- Upright wall at the end of a drone's equipment bay. It keeps floor and deck plates 50 mm apart and stops them sliding past each other.
- Datum: middle of the wall's foot; y along it, z up, x outward.
- Both plates are 2 mm thick, with M4 screws at y ±45 that reach 8 mm into the wall.
- A lid above the deck pulls on one more M4 screw, at y 0 from the top.
- The outer cover's skirt has its outer face 11.3 mm out from the datum and leans inward by 3°. One M4 screw, square to the skirt, enters at y 0, about 8.6 mm up.
- An arm clamp begins 67 mm from the datum on one side; the plates end 62 mm away on the other.
- The nearby arm brings 110 N m at full thrust, mostly through its own bolts.
- Wet with spray. 1,200 needed a year.

Threads are wanted in the top edge, the bottom edge and the outer face, and between them the wall has little to do. That suits an extruded section, thick at both edges and thin in the middle. At 1,200 a year I need about 140 m of it in 6063-T6, then only saw, drill, tap and anodise against the spray.

The edge lands are 8 mm thick, which leaves 2 mm beside an M4 thread. They are 14 mm high, because 9.5 mm of thread with its drill run-out and point takes 13.3 mm. The web between is 2.5 mm.

The skirt's screw falls in the lower land, where there is metal for its thread. Its hole leans by 3° to stand square to the cover. It sits at mid-length, where the bottom edge has no screw, so the holes don't meet.

A length of 114 mm puts 12 mm beyond each end screw and stays clear of the clamp by 10 mm.

The part in CadQuery (millimetres):

```python
"""Bay wall."""

import math
import cadquery as cq

UP = (0, 0, 1)
DOWN = (0, 0, -1)
PITCH = {4: 0.7}
ARM_Z = 578
BEAM_H = 50
FRAME_LOW = ARM_Z - BEAM_H / 2
WALL_T, WALL_LAND, WALL_WEB = 8, 14, 2.5  # the edge lands' thickness and height, the web's thickness
WALL_L, WALL_AT, WALL_PITCH = 114, (291, 96), 90
COVER_DRAFT = 3
COVER_LOW = 549
FRONT_X = 303
SKIRT_SCREW = (WALL_AT[1], 562)  # y, z


def tapped(at, along, size, depth):
    """A drilled hole with its point; the thread stands at its major diameter."""
    r = round(size - PITCH[size], 2) / 2
    drill_depth = depth + 4 * PITCH[size]
    tool = (
        cq.Workplane("XZ")
        .polyline([(0, 0), (size / 2, 0), (size / 2, depth), (r, depth), (r, drill_depth), (0, drill_depth + 0.6 * r)])
        .close()
        .revolve(360, (0, 0, 0), (0, 1, 0))
    )
    place = cq.Plane(origin=at, xDir=(0, 1, 0), normal=along)
    return cq.Workplane(obj=tool.val().moved(place.location))


DRAFT = math.radians(COVER_DRAFT)
SKIRT_FACE = FRONT_X - (SKIRT_SCREW[1] - COVER_LOW) * math.tan(DRAFT)
SKIRT_NORMAL = cq.Vector(math.cos(DRAFT), 0, math.sin(DRAFT))
SKIRT_GAP = SKIRT_FACE - WALL_AT[0] - WALL_T / 2
SKIRT_TAP_Z = SKIRT_SCREW[1] - FRAME_LOW - SKIRT_GAP * math.tan(DRAFT)

WALL_SIDE = [
    (WALL_T / 2, 0),
    (WALL_T / 2, WALL_LAND),
    (WALL_WEB / 2, WALL_LAND + 2),
    (WALL_WEB / 2, BEAM_H - WALL_LAND - 2),
    (WALL_T / 2, BEAM_H - WALL_LAND),
    (WALL_T / 2, BEAM_H),
]

wall = (
    cq.Workplane("XZ", origin=(0, WALL_L / 2, 0))
    .polyline([*WALL_SIDE, *[(-x, z) for x, z in reversed(WALL_SIDE)]])
    .close()
    .extrude(WALL_L)
)

# the lands' corners, then the web's
wall = wall.edges("|Y").filter(lambda e: abs(e.Center().x) > WALL_T / 2 - 0.01).fillet(0.5)
wall = wall.edges("|Y").filter(lambda e: abs(e.Center().x) < WALL_WEB / 2 + 0.01).fillet(2)

# edge holes
for y in (-WALL_PITCH / 2, WALL_PITCH / 2):
    for z, along in ((0, UP), (BEAM_H, DOWN)):
        wall = wall.cut(tapped((0, y, z), along, 4, 9.5))
wall = wall.cut(tapped((0, 0, BEAM_H), DOWN, 4, 9.5))

# skirt screw, square to the drafted cover
skirt_at = cq.Vector(WALL_T / 2, 0, SKIRT_TAP_Z) + SKIRT_NORMAL * 0.3
wall = wall.cut(tapped(skirt_at, SKIRT_NORMAL * -1, 4, WALL_T + 2))

result = wall
```
